Background: a satellite display model has a welded frame of 20 mm square aluminium tube with 2 mm walls, and it stands leaning 30 degrees. Two opposite faces of the frame each need one member that stops them from racking.

- The member joins two upright rails whose facing sides are 600 mm apart.
- Cross tubes close the bay below and above, with 564 mm clear between them. Leave at least 10 mm to each, for access to the joints.
- Nothing may stand proud of the rails' outer faces, since a thin skin lies 1 mm outside them.
- Load: the leaning weight and a visitor's push together rack one face with up to 310 N, parallel to the cross tubes, either way.
- Four are needed a year.

One diagonal that works in both tension and compression is enough. I use the frame's own 20 by 20 by 2 mm tube in 6063-T6, which welds to the rails and lies flush with them.

At 40 degrees to the cross tubes it is 600 / cos 40° = 783 mm long on its axis and rises 503 mm. Its mitred ends are 26 mm high, so 17 mm remains to each cross tube for the torch. Both ends are sawn at the same 40 degrees, parallel to each other.

The force along it is 310 / cos 40° = 405 N. On 144 mm² that is 2.8 MPa, and the tube would buckle only at about 8.7 kN with pinned ends. Welding closes both ends, so a 3 mm hole at mid-length lets the hot air out.

CAD program (CadQuery, mm):

```python
"""Brace."""

import math
import cadquery as cq

FRAME = 640
TUBE = 20
TUBE_WALL = 2
SPAN = FRAME - 2 * TUBE
BRACE_ANGLE = 40
VENT_D = 3

BRACE_L = SPAN / math.cos(math.radians(BRACE_ANGLE))
RISE = TUBE / 2 * math.tan(math.radians(BRACE_ANGLE))

# A length of stock along z, centre to centre of its cuts; a mitre climbs toward +x.
tube = (
    cq.Workplane("XZ")
    .polyline(
        [
            (-TUBE / 2, -RISE),
            (TUBE / 2, RISE),
            (TUBE / 2, BRACE_L + RISE),
            (-TUBE / 2, BRACE_L - RISE),
        ]
    )
    .close()
    .extrude(TUBE / 2, both=True)
)
bore = (
    cq.Workplane("XY", origin=(0, 0, -TUBE))
    .rect(TUBE - 2 * TUBE_WALL, TUBE - 2 * TUBE_WALL)
    .extrude(BRACE_L + 2 * TUBE)
)
vent = (
    cq.Workplane("YZ", origin=(TUBE / 2, 0, BRACE_L / 2))
    .circle(VENT_D / 2)
    .extrude(-TUBE_WALL)
)

result = tube.cut(bore).cut(vent)
```
